- Upper surface of the right wing panel of a survey drone; 60 a year.
- Datum: s outward from the root face, y aft from the main spar's axis, z up from the chord plane, where it meets the lower skins.
- Leading and trailing edge: y = -88 and 230 at the root, -33 and 143 at s = 1,456, where a tip is fitted.
- Section: 13% thick with 4% camber, straight from 70% of the chord, ending 1.3 mm above the chord plane.
- An aileron 660 mm long and 50 mm deep starts at s = 668. It hangs on tape across the upper gap, and its length changes by 0.06 mm per kelvin.
- Rigid foam is poured into the closed panel and bonds to this skin. It must not escape at the aileron.
- From the root to s = 437 a liner of carbon cloth is bonded between skin and foam. It takes the twist of the boom, which is bolted on at s = 396.
- Outboard of the boom the carbon spars are waxed, so that the panel slides on them as it warms and cools.
- Lift at 3 g: about 660 Pa on the panel.
- Sun, rain, -10 to +40 °C.

Foam backs nearly the whole surface and the liner takes the boom's twist, so the skin has to hold the shape and spread the load. Outboard of the liner it also carries the panel's own twist, together with the lower skin, because a panel can turn on a waxed round spar. At 3 g about 110 N of lift acts outboard of the aileron's inner end. Even at half chord, 60 mm behind the spar, that is a twist of 6.6 N m. The closed section there encloses about 5,000 mm², so a sheet of 0.8 mm sees 6,600 / (2 x 5,000 x 0.8) = 0.8 N/mm² of shear, which is little for a plastic sheet. So 0.8 mm is enough.

The aileron settles the material. Over 40 K it changes by 2.4 mm, more than both end gaps together at the trailing edge. ASA grows at the same rate, and the panel is free to slide on its waxed spars, so the cut-out follows the aileron and the gaps stay. ASA also stands the sun under white paint.

Vacuum forming makes the full length in one piece, without a joint in the upper surface. At the cut-out the sheet turns down to the chord plane and forms a closed rear web, which keeps the foam in and saves a separate spar there. These walls slope by 0.05 so that the skin leaves its tool. They clear each end of the aileron by 0.8 mm at the chord plane and by more above.

The outer edges are trimmed 0.09 mm short of the seams.

CAD program (CadQuery, mm):

```python
"""Right upper skin."""

import math
import cadquery as cq

TRIM = 0.09  # a formed edge stops so far short of its seam
DRAFT = 0.05  # slope of formed walls
PLINTH = 6  # how far a forming tool runs on below the rim

# The wing panel: x runs out from its root face, y aft, z up from its chord plane.
SPAN = 1456  # of the skins
ROOT, END = (-88, 230), (-33, 143)  # leading and trailing edge
THICK, CAMBER = 0.13, 0.04
FLAP = (668, 660, 50)  # station where the control surface starts, its length and its chord
SKIN = 0.8
EDGE, STRAIGHT = 1.3, 0.7  # half thickness of the trailing edge; the section runs straight from this share of the chord
HINGE_GAP = 1.0


def edges_at(s):
    return [a + (b - a) * s / SPAN for a, b in zip(ROOT, END)]


def ordinate(u):
    """After a NACA four-digit section, as a share of the chord."""
    v = 1.06 * u
    half = 5 * THICK * (0.2969 * math.sqrt(v) - 0.126 * v - 0.3516 * v ** 2 + 0.2843 * v ** 3 - 0.1015 * v ** 4)
    return half + CAMBER * (1 - ((v - 0.4) / (0.4 if v < 0.4 else 0.6)) ** 2)


def foil(lead, chord, inset=0.0):
    """The upper side of a section as (y, z): the curve from the leading edge, and last the trailing edge."""
    def curve(u):
        return cq.Vector(u * chord, chord * ordinate(u) + EDGE * (1 - (1 - u / STRAIGHT) ** 2))

    points = [cq.Vector(inset, 0)]
    for k in range(1, 15):
        u = STRAIGHT * (k / 14) ** 2
        along = (curve(u * 1.001) - curve(u * 0.999)).normalized()
        points.append(curve(u) + cq.Vector(along.y, -along.x) * inset)
    slope = ordinate(STRAIGHT) / (1 - STRAIGHT)
    low = EDGE - inset * math.hypot(1, slope)
    back = max(inset + 0.1, (0.3 - low) / slope)
    points.append(cq.Vector(chord - back, low + slope * back))
    return [(lead + p.x, p.y) for p in points]


def notch(grown):
    """The cut-out for the control surface; its walls close the panel as a rear web."""
    start, length, chord = FLAP
    sweep = math.atan2(END[1] - ROOT[1], SPAN)
    # x runs along the control surface's nose from its inner end, in the chord plane
    hinge = cq.Location(
        cq.Vector(start, edges_at(start)[1] - chord / math.cos(sweep), 0), cq.Vector(0, 0, 1), math.degrees(sweep)
    )

    def outline(z):
        g = grown + HINGE_GAP / 2 + DRAFT * z
        corners = [(-g - 0.3, -g), (length + g + 0.3, -g), (length + g + 0.3, 80), (-g - 0.3, 80)]
        return cq.Wire.makePolygon([cq.Vector(x, y, z) for x, y in corners], close=True)

    return cq.Workplane(obj=cq.Solid.makeLoft([outline(-PLINTH - 1), outline(30)], True).moved(hinge))


def half_panel(s0, s1, inset=0.0, drop=0.0):
    """The upper side of the panel as a solid; with an inset and a drop it is the skin's inside, and its forming tool."""
    def outline(s):
        lead, trail = edges_at(s)
        points = foil(lead, trail - lead, inset)
        wire = (
            cq.Workplane("YZ", origin=(s, 0, 0))
            .spline(points[:-1], parameters=list(range(len(points) - 1)))
            .lineTo(*points[-1])
            .lineTo(points[-1][0] + 0.1 + 2 * DRAFT * drop, -drop)
        )
        if drop:
            wire = wire.lineTo(points[0][0] - 2 * DRAFT * drop, -drop)
        return wire.close().val()

    return cq.Workplane(obj=cq.Solid.makeLoft([outline(s0), outline(s1)], True)).cut(notch(inset))


trimmed = (
    cq.Workplane("XY")
    .box(SPAN - 2 * TRIM, 600 - 2 * TRIM, 150 - TRIM, centered=(False, True, False))
    .translate((TRIM, 0, TRIM))
)

result = (
    half_panel(0, SPAN)
    .intersect(trimmed)
    .cut(half_panel(-5, SPAN + 5, SKIN, PLINTH))
)
```
